- Braces the free ends of six torque pins in a cycloidal reducer. Depths are measured from the output flange's face, toward the motor.
- Pins: 5.01 mm, on a 54.5 mm circle at 6° + 60°, ending at 14 mm. Each pushes sideways with up to 2,300 N. The brace must slide on and off them by hand.
- Flange: six M4 threads, 6 mm deep, on the same circle at 36° + 60°.
- Between: two discs and a spacer, which need 10.6 mm. In line with each thread the discs have 8.7 mm holes, orbiting by 1.1 mm.
- Rollers sweep 44.6 mm across and end at 10.5 mm.
- A fixed collar, 43.8 mm, reaches up to 11.9 mm; a 46 mm boss to 15.8 mm; the floor is at 19.8 mm.
- Loose pins outside 68.5 mm must pull out past it.
- Runs in grease. 1,200 a year.

The brace must be stiff, yet removable without a press. I make a ring with six posts in one piece, turned from tempered 42CrMo4 tube with a wall left for the posts, which are then milled. Posts, inner face and pin holes are finished in one clamping.

The posts are 6 mm across, so they clear the orbiting holes by (8.7 − 6)/2 − 1.1 = 0.25 mm, and 10.6 mm long to set the gap. M4 screws run through 4.3 mm bores. At 3.5 N m a screw clamps with about 4,400 N, or 320 MPa on the post's end.

The pins do the locating, in holes of 5.03 mm, 3.4 mm deep, with a floor against walking and a 3 mm vent. The ring is 65 mm outside, inside the loose pins, and 44.4 mm inside, round the collar. That leaves 2.5 mm of steel inside the pin holes and 2.7 mm outside. A chamfer on the bore clears the rollers' corners.

CAD program (CadQuery, mm):

```python
"""Rear carrier. z = 0 is its face toward the motor, 15.1 mm deep from the output flange's face; z runs up toward the flange."""

from math import cos, hypot, radians, sin
import cadquery as cq

EDGE = 0.3
DISC_T, SPACER_T = 5.1, 0.3
GEAR_GAP = 2 * DISC_T + SPACER_T + 0.1  # between the two carrier plates
SLEEVES, CARRIER_CIRCLE, CARRIER_ANGLE = 6, 54.5, 6  # the angle is that of the pins in the flange
CARRIER_PIN_D, CARRIER_PIN_L, CARRIER_PIN_SEAT = 5.01, 20, 6  # 5 m6
REAR_PIN_HOLE = CARRIER_PIN_D + 0.02
REAR_PIN_DEPTH = CARRIER_PIN_L - CARRIER_PIN_SEAT - GEAR_GAP
PIN_DRILL = 4.8
PIN_VENT = 3
REAMER_ROOM = 0.5
POST_D, POST_BORE = 6, 4.3  # ISO 273 fine for M4: the pins place the rear plate, and the screws only clamp it
CARRIER_D, CARRIER_BORE, CARRIER_H = 65, 44.4, 4.5  # half a pin's diameter of steel on each side of its holes; the gears are greased and the ring pins changed past it
DRILL_POINT = 0.18  # height of a 140 degree point, in diameters
CARRIER_SECTION = [  # the bore's upper chamfer clears the corners of the lower rollers
    (CARRIER_D / 2, 0, EDGE), (CARRIER_D / 2, CARRIER_H), (CARRIER_BORE / 2, CARRIER_H, EDGE), (CARRIER_BORE / 2, 0, EDGE)]


def chamfered(corners):
    """The points of a closed section, with its corners' chamfers cut."""
    points = []
    for k, (r, z, *size) in enumerate(corners):
        if not any(size):
            points.append((r, z))
            continue
        for r1, z1, *_ in (corners[k - 1], corners[(k + 1) % len(corners)]):
            part = size[0] / hypot(r1 - r, z1 - z)
            points.append((r + (r1 - r) * part, z + (z1 - z) * part))
    return points


def drilled(d, depth, mouth, core, core_depth):
    """Section of a blind hole below z = 0, with a chamfered mouth; it goes on at its core size to the drill's point."""
    return [
        (0, 0), (d / 2 + mouth, 0), (d / 2, -mouth), (d / 2, -depth),
        (core / 2, -depth), (core / 2, -core_depth), (0, -core_depth - DRILL_POINT * core)]


def turned(points):
    return cq.Workplane("XZ").polyline(points).close().revolve(360, (0, 0, 0), (0, 1, 0))


def circle_of(diameter, count, angle=0):
    """Evenly spaced points on a circle."""
    return [(diameter / 2 * cos(a), diameter / 2 * sin(a)) for a in (radians(angle + k * 360 / count) for k in range(count))]


SLEEVE_AT = circle_of(CARRIER_CIRCLE, SLEEVES, CARRIER_ANGLE)
POST_AT = circle_of(CARRIER_CIRCLE, SLEEVES, CARRIER_ANGLE + 180 / SLEEVES)

pin_hole = turned(drilled(REAR_PIN_HOLE, REAR_PIN_DEPTH, EDGE, PIN_DRILL, REAR_PIN_DEPTH + REAMER_ROOM))
posts = cq.Workplane("XY").workplane(offset=CARRIER_H).pushPoints(POST_AT).circle(POST_D / 2).extrude(GEAR_GAP)
post_bores = cq.Workplane("XY").pushPoints(POST_AT).circle(POST_BORE / 2).extrude(CARRIER_H + GEAR_GAP)
vents = cq.Workplane("XY").pushPoints(SLEEVE_AT).circle(PIN_VENT / 2).extrude(CARRIER_H)

carrier = turned(chamfered(CARRIER_SECTION)).union(posts).cut(post_bores)
for x, y in SLEEVE_AT:
    carrier = carrier.cut(pin_hole.translate((x, y, CARRIER_H)))
carrier = carrier.cut(vents)

result = carrier
```
